A fibre-optic cord is anchored to its plug by its aramid yarn and its jacket. One piece is to clamp both, against a 50 N pull. Distances run back from the plug's rear face.
- Post: PBT with 30% glass, 5.0 ±0.04 mm diameter with a bore of 3.3 to 3.4 mm, ending at 5.5 mm. It has three grooves 0.15 mm deep at 1.25, 2.75 and 4.25 mm, with floors 0.4 mm long.
- Yarn: 0.7 mm², spread evenly over the post, 0.045 mm thick there.
- Jacket: 3.0 mm outside with a 0.5 mm wall. Its mouth lies at 7.5 mm, and a steel tube, 1.8 mm outside, props it from inside for 4.5 mm, with the yarn between them.
- The piece waits on the jacket until the yarn is spread, then slides up.
- A rubber boot is pushed over it afterwards and must lock to it.
- −20 to 70 °C. Yearly need: 200,000.

Closing onto yarn 0.045 mm thick takes a ductile metal with an even wall. Brass C260 suits, cold formed from wire and pierced, which wastes less than turning at 200,000 a year. Forming hardens it, so the ring is annealed before it is crimped. The wall is 0.45 mm once crimped.

In its crimped shape the ring couldn't be fitted: a 4.99 mm bore won't pass over the yarn, at 5.09 mm, nor a 2.8 mm tail over the 3.0 mm jacket. So it is made without grooves, with bores of 5.4 and 3.2 mm, which clear the yarn by 0.15 mm a side and the jacket by 0.1 mm. Its wall is made 0.42 mm thick, and thickens to about 0.45 mm as it closes. The program builds the ring as made, and keeps the crimped shape beside it for the crimping tool.

Crimped, the wide part has a bore of 4.99 mm, 0.05 mm a side tighter than post and yarn. With the bore held to ±0.02 mm and the post to its own limits, the squeeze stays between 0.02 and 0.08 mm. The yarn is only 0.045 mm thick, so the plastic post must give too, by up to 3% of its radius. The ring is also swaged into the post's three grooves. The same grooves show on its outside, where beads in the boot can lock.

Behind the post it steps down to a tail 3.5 mm long, closed to a 2.8 mm bore, which presses the jacket against its tube. The ring starts 0.4 mm behind the plug's rear face and is 10.6 mm long. Its holding force is still to be tested, and so is whether the post cracks, or creeps loose at 70 °C.

CAD program (FreeCAD, mm):

```python
"""Crimp ring, drawn as made. Once crimped, it clamps the yarn into the post's grooves, and the jacket onto its support tube.

X runs back along the axis, and the plug's rear face lies at X = HOUSING_L.
"""

from math import atan2, tan

import FreeCAD as App
import Part
from FreeCAD import Vector

HOUSING_L = 24.8
POST_L = 5.5
POST_END = HOUSING_L + POST_L
RING_GAP, RING_STEP_L, RING_TAIL_L = 0.4, 2, 3.5
MADE_BORES, MADE_T = (5.4, 3.2), 0.42  # before crimping: it slides over yarn and jacket, and its wall thickens as it closes
RING_X, JACKET_X = HOUSING_L + RING_GAP, POST_END + RING_STEP_L
RING_END = JACKET_X + RING_TAIL_L


def turned(corners):
    """A solid of revolution about X, from its (x, diameter) corners."""
    points = [Vector(x, d / 2, 0) for x, d in corners]
    profile = Part.Face(Part.makePolygon(points + points[:1]))
    return profile.revolve(Vector(0, 0, 0), Vector(1, 0, 0), 360)


def ring_corners(bores, out=0):
    """(x, diameter) along the crimp ring's bore, or along the face that lies so far outside it."""
    wide, narrow = (bore + 2 * out for bore in bores)
    mitre = out * tan(atan2((wide - narrow) / 2, RING_STEP_L - RING_GAP) / 2)
    return [(RING_X, wide), (POST_END + RING_GAP + mitre, wide), (JACKET_X + mitre, narrow), (RING_END, narrow)]


inside, outside = (ring_corners(MADE_BORES, out) for out in (0, MADE_T))

result = turned(inside + outside[::-1])
Part.show(result)
```
